This fixed axle carries a motor wheel on a patrol robot's steering knuckle; 200 are made a year. Distances run outward from the knuckle's wheel-side face. The knuckle has a 20 mm bore, 29 mm deep, with a keyway for a 6 × 6 × 20 key centred at −14.5. Behind it sit a 3 mm washer and an M16 × 1.5 nut, 19.1 high, that clamps with 15 kN. A loose 17 mm collar comes first, then a bearing's 20 mm inner ring from 17 to 26. The turning drum leaves a 28 mm passage up to 29. At 36 the motor's housing seats, with a 16 mm pilot bore and four M5 screws on a 42 mm circle. A 6 mm motor lead must pass through to a socket with an 8 mm shank at the inner end. The wheel gives 1.9 kN at 66.5, and 30 N·m of torque.

Bending is greatest at the knuckle's face: 1.9 kN × 66.5 mm = 126 N·m. A 20 mm shaft with an 8 mm bore has 765 mm³ there, so it sees 165 MPa. The nut's 15 kN pulls on the same section, 264 mm², and adds 57 MPa: 222 MPa in all. Heat-treated 42CrMo4 bears that with room for shocks. It is turned from bar and drilled from both ends, then the key seat is milled.

The diameters fall toward the inner end, so collar, knuckle and nut slide on in turn. A 24 mm shoulder stops the bearing's ring, and the nut clamps knuckle, collar and ring against it. The 20 mm part ends 1 mm short of the washer, so that the nut pulls on the knuckle. The thread's 13.8 mm relief has 99 mm² left, or 151 MPa at 15 kN.

A 56 mm flange, 6 mm thick and tapped M5, carries the motor and clears the drum by 1 mm. The key takes 30 N·m as 3 kN.

The model, in CadQuery:

```python
"""Stub axle. z runs outward from the tyre's middle plane; the knuckle's wheel-side face is at z = -66.5."""

import math
import cadquery as cq

BEARING_GRIP = 0.008
DRUM_GRIP = 0.02
LEAD_IN = 0.5
BEARINGS = {"698": (8, 19, 6), "6804": (20, 32, 7), "6002": (15, 32, 9), "6904": (20, 37, 9)}  # bore, outside, width
P = 45
H = P / 2
FRAME_W = 380
SIDE = FRAME_W / 2
RAIL_X = SIDE - H
KINGPIN_X = RAIL_X
TRACK = 508
KNUCKLE_T = 40
KNUCKLE_FACE = KINGPIN_X + KNUCKLE_T / 2 - TRACK / 2
NUT_RECESS = 11
NUT_SEAT = KNUCKLE_FACE - KNUCKLE_T + NUT_RECESS
INNER_BEARING_Z = -49.5
DRUM_BOSS_Z = -37.5
AXLE_D, AXLE_BORE, AXLE_TIP, AXLE_FLANGE_D, AXLE_PCD, AXLE_PILOT = 20, 8, -120, 56, 42, 16
KEY_W = 6
KEY_L = 20
KEY_Z = -81
KEY_SEAT = 3.5
CUP_Z = -30.5


def polar(radius, degrees):
    return (radius * math.cos(math.radians(degrees)), radius * math.sin(math.radians(degrees)))


AXLE_SCREWS = [polar(AXLE_PCD / 2, 45 + 90 * k) for k in range(4)]


def stepped(*steps):
    """A shaft's outline from (diameter, from z, to z) steps, with a lead-in at each end."""
    points = [p for d, z0, z1 in steps for p in ((d / 2, z0), (d / 2, z1))]
    (r0, z0), (r1, z1) = points[0], points[-1]
    return [(0, z0), (r0 - LEAD_IN, z0), (r0, z0 + LEAD_IN), *points[1:-1], (r1, z1 - LEAD_IN), (r1 - LEAD_IN, z1), (0, z1)]


INNER_BORE, _, INNER_W = BEARINGS["6904"]
INNER_BEARING_TOP = INNER_BEARING_Z + INNER_W
AXLE_SHOULDER, AXLE_RELIEF_D = NUT_SEAT + 1, 13.8
AXLE_FLANGE_Z = DRUM_BOSS_Z + 1
STUB_AXLE = stepped((16, AXLE_TIP, AXLE_SHOULDER - 3), (AXLE_RELIEF_D, AXLE_SHOULDER - 3, AXLE_SHOULDER), (AXLE_D - 0.03, AXLE_SHOULDER, INNER_BEARING_Z - 2),
                    (INNER_BORE + BEARING_GRIP, INNER_BEARING_Z, INNER_BEARING_TOP), (24, INNER_BEARING_TOP, AXLE_FLANGE_Z), (AXLE_FLANGE_D, AXLE_FLANGE_Z, CUP_Z), (AXLE_PILOT - 0.03, CUP_Z, CUP_Z + 3))


def key_seat():
    return (
        cq.Workplane("YZ", origin=(AXLE_D / 2 - KEY_SEAT, 0, KEY_Z))
        .slot2D(KEY_L, KEY_W, 90)
        .extrude(KEY_W)
    )


axle = (
    cq.Workplane("XZ")
    .polyline(STUB_AXLE)
    .close()
    .revolve(360, (0, 0, 0), (0, 1, 0))
    .faces(">Z")
    .workplane()
    .hole(AXLE_BORE)
    .copyWorkplane(cq.Workplane("XY", origin=(0, 0, CUP_Z)))
    .pushPoints(AXLE_SCREWS)
    .hole(5, CUP_Z - AXLE_FLANGE_Z)
    .cut(key_seat())
)

result = axle
```
